Under a robot's turning neck, one piece has to load a bearing's spring, join shaft to gear and carry the end stop. Heights are from the shaft's lower end, which is 34.98 mm across with a 25 mm cable bore. A wave washer, 35.8 × 39 mm, must be held at 1.5 mm height against a bearing face 6.5 mm up, inside a fixed bore of 43 mm. The gear's centring recess is 41.05 mm across and 1.5 mm deep, with its floor 9.5 mm below the shaft's end. Four M2.5 screws on a 30 mm circle, at 45° to the axes, pass from gear to shaft. A 3 × 16 mm hardened pin, pointing to 180°, must meet fixed posts on a 27 mm radius, 3 mm below the shaft's end, with 70 N. Twenty a year are wanted.

All three jobs lie on one axis, so one turned cup of 6061-T6 does them. Cup, bore and outside come from one chucking, which keeps shaft and gear concentric.

The floor is 9.5 mm thick and fills the space between gear and shaft, so the four screws clamp metal on metal. Above it a cup of 35.05 mm slips over the shaft's end and rises 5 mm. Its rim therefore stops 1.5 mm short of the bearing, which sets the washer's height without any adjustment.

The outside is 40.95 mm. It centres the gear in its recess and clears the fixed bore by 1 mm all round.

The stop pin is pressed into a radial 2.98 mm hole in the floor, midway between two screws, with 7 mm of it held. The 70 N acts 6.5 mm outside the ring: 460 N mm on a 3 mm pin gives about 170 MPa, which hardened steel takes easily.

The model, in CadQuery:

```python
"""Retaining ring, from its underside, which lies 9.5 mm below the shaft's end.
TOWER_Z, SHAFT_Z and RETAINER_Z are heights above the table that the robot stands on."""

import cadquery as cq

TOWER_Z = 102
HOUSING_LIP = 2
SHAFT_Z = 97.5
SHAFT_BORE = 25
WASHER_GAP = 1.5
RETAINER_D = 40.95
RETAINER_CUP = 35.05
RETAINER_FLOOR = 9.5
STOP_PIN_Z = 6.5
PIN_HOLE = 2.98
RETAINER_Z = SHAFT_Z - RETAINER_FLOOR
RETAINER_H = TOWER_Z + HOUSING_LIP - WASHER_GAP - RETAINER_Z
GEAR_PCD = 30
CHAMFER = 0.5
M2_5_CLEAR = 2.7

c, out, bore, cup = CHAMFER, RETAINER_D / 2, SHAFT_BORE / 2, RETAINER_CUP / 2
ring = (
    cq.Workplane("XZ")
    .polyline([(bore, c), (bore + c, 0), (out - c, 0), (out, c), (out, RETAINER_H - c), (out - c, RETAINER_H), (cup + c, RETAINER_H),
               (cup, RETAINER_H - c), (cup, RETAINER_FLOOR), (bore, RETAINER_FLOOR)])
    .close()
    .revolve(360, (0, 0, 0), (0, 1, 0))
)
gear_holes = cq.Workplane("XY").polarArray(GEAR_PCD / 2, 45, 360, 4).circle(M2_5_CLEAR / 2).extrude(RETAINER_FLOOR)
pin_hole = cq.Workplane("YZ").center(0, STOP_PIN_Z).circle(PIN_HOLE / 2).extrude(-RETAINER_D)

result = ring.cut(gear_holes).cut(pin_hole)
```
